- Carries a touch bumper of an indoor robot on two sliding rods and holds its spring and switch.
- Datum: middle of the front face, 35 mm above the floor plate.
- Rods: 5 mm thick, 50 long under the head, 18 mm above and below the datum. A 2 mm striker lies under the heads. The bumper gives 3 mm, then lands on the front face. Rods may stand 0.3 mm off and lean 1 degree.
- Spring between the rods: 7 mm outside, 19 long with the bumper out.
- Switch: 19.8 × 10.2 × 6.4, holes 9.5 apart, plunger 8.9 above them, pressed 1.2 by the striker at rest. Its solder tabs reach 9.3 below the holes, and their wires need room there too. Two 2.2 × 12 thread-forming screws hold it.
- Floor screws 3.5 × 13, through 3 mm plate, 24 and 38 behind the front. Some guides carry a plate on top, on the same pattern.
- A cable crosses the floor 7 to 16 behind the front, up to 6 high.
- Push: 120 N. Four places, switch facing left or right; 4,000 a year.

One block should serve all four places, so it is symmetrical top to bottom and stands on either end. Turned over, its switch faces the other way.

Acetal lets steel rods slide dry. The block is milled from plate, 12 mm wide and 70 high. Its length follows from the rod: 50 − 3 travel − 2 striker = 45 mm.

A long close bore would jam on rods that lean. Each rod bears only in a 3 mm land of 5.8 at the front and runs free in 7.5 behind it.

The spring sits in a 7.5 bore 16 deep, which with the 3 mm travel gives its 19 mm. The switch lies in a 6.4 deep pocket, open at the back, with its holes 37.3 behind the front: 45 − 8.9 + 1.2.

The front 19 mm is stepped 9 mm at both ends, so the cable passes beneath. Both ends have 2.7 mm pilot holes, 11 deep, for the 10 mm of screw that comes through the plate.

CAD program (CadQuery, mm):

```python
"""Bumper guide. From the middle of its front face. It stands on either end, so that the switch's pocket faces left or right."""

import cadquery as cq

POD_Z = 65
BOSS_PILOT = 2.7
PLATE_T = 3
SHEET_T = 2
CHASSIS_Z = 27
FLOOR_Z = CHASSIS_Z + PLATE_T
BUMPER_TRAVEL = 3
GUIDE_L = 50
GUIDE_PITCH = 36
GUIDE_BLOCK, GUIDE_STEP, GUIDE_FOOT_YS = (12, GUIDE_L - BUMPER_TRAVEL - SHEET_T, 2 * (POD_Z - FLOOR_Z)), (19, 9), (24, 38)
GUIDE_BORES = [(0, -GUIDE_PITCH / 2), (0, GUIDE_PITCH / 2)]
GUIDE_LAND, GUIDE_RELIEF = (5.8, 3), 7.5  # a rod bears only in the short land at the front, so it may stand 0.3 off its place and lean 1 degree
RELIEF_DEPTH = GUIDE_BLOCK[1] - GUIDE_LAND[1] - 0.5
FOOT_PILOT_DEPTH = 11
SPRING_BORE = (7.5, 16)
SWITCH_PITCH = 9.5
SWITCH_T = 6.4
SWITCH_SLOT = 21
SWITCH_POCKET = 22
PLUNGER_OUT = 8.9
PLUNGER_PRESSED = 1.2  # at rest: a bump lets the switch go, as does a broken wire
SWITCH_Y = GUIDE_BLOCK[1] - PLUNGER_OUT + PLUNGER_PRESSED


def pointed_drill(d, depth):
    """A drill from the origin along y, with its conical tip beyond the depth."""
    return (
        cq.Workplane("XY")
        .polyline([(0, 0), (d / 2, 0), (d / 2, depth), (0, depth + 0.3 * d)])
        .close()
        .revolve(360, (0, 0), (0, 1))
    )


def guide_outline():
    """In y and z."""
    (_, long, high), (back, up) = GUIDE_BLOCK, GUIDE_STEP
    half = [(0, high / 2 - up), (back, high / 2 - up), (back, high / 2), (long, high / 2)]
    return half + [(y, -z) for y, z in half[::-1]]


wide, long, high = GUIDE_BLOCK
back, up = GUIDE_STEP
step_z = high / 2 - up
side = cq.Workplane("YZ", origin=(-wide / 2, 0, 0))

guide = (
    side.polyline(guide_outline())
    .close()
    .extrude(wide)
    .edges("|X")
    .edges(cq.selectors.BoxSelector((-wide, back - 1, -step_z - 1), (wide, back + 1, step_z + 1)))
    .fillet(3.5)
)

pocket = (
    cq.Workplane("YZ", origin=(-wide / 2, long, 0))
    .rect(2 * SWITCH_POCKET, SWITCH_SLOT)
    .extrude(SWITCH_T)
    .edges("|X")
    .fillet(3.5)
)
guide = guide.cut(pocket)

guide = guide.cut(cq.Workplane("XZ").pushPoints(GUIDE_BORES).circle(GUIDE_LAND[0] / 2).extrude(-long))
relief = pointed_drill(GUIDE_RELIEF, RELIEF_DEPTH).rotate((0, 0, 0), (0, 0, 1), 180)
for x, z in GUIDE_BORES:
    guide = guide.cut(relief.translate((x, long, z)))
guide = guide.cut(pointed_drill(*SPRING_BORE))

switch_holes = (
    cq.Workplane("YZ", origin=(-wide / 2, 0, 0))
    .pushPoints([(SWITCH_Y, k * SWITCH_PITCH / 2) for k in (-1, 1)])
    .circle(1.7 / 2)
    .extrude(wide)
)
guide = guide.cut(switch_holes)

for way in (-1, 1):
    foot_pilots = (
        cq.Workplane("XY", origin=(0, 0, way * high / 2))
        .pushPoints([(0, y) for y in GUIDE_FOOT_YS])
        .circle(BOSS_PILOT / 2)
        .extrude(-way * FOOT_PILOT_DEPTH)
    )
    guide = guide.cut(foot_pilots)

result = guide
```
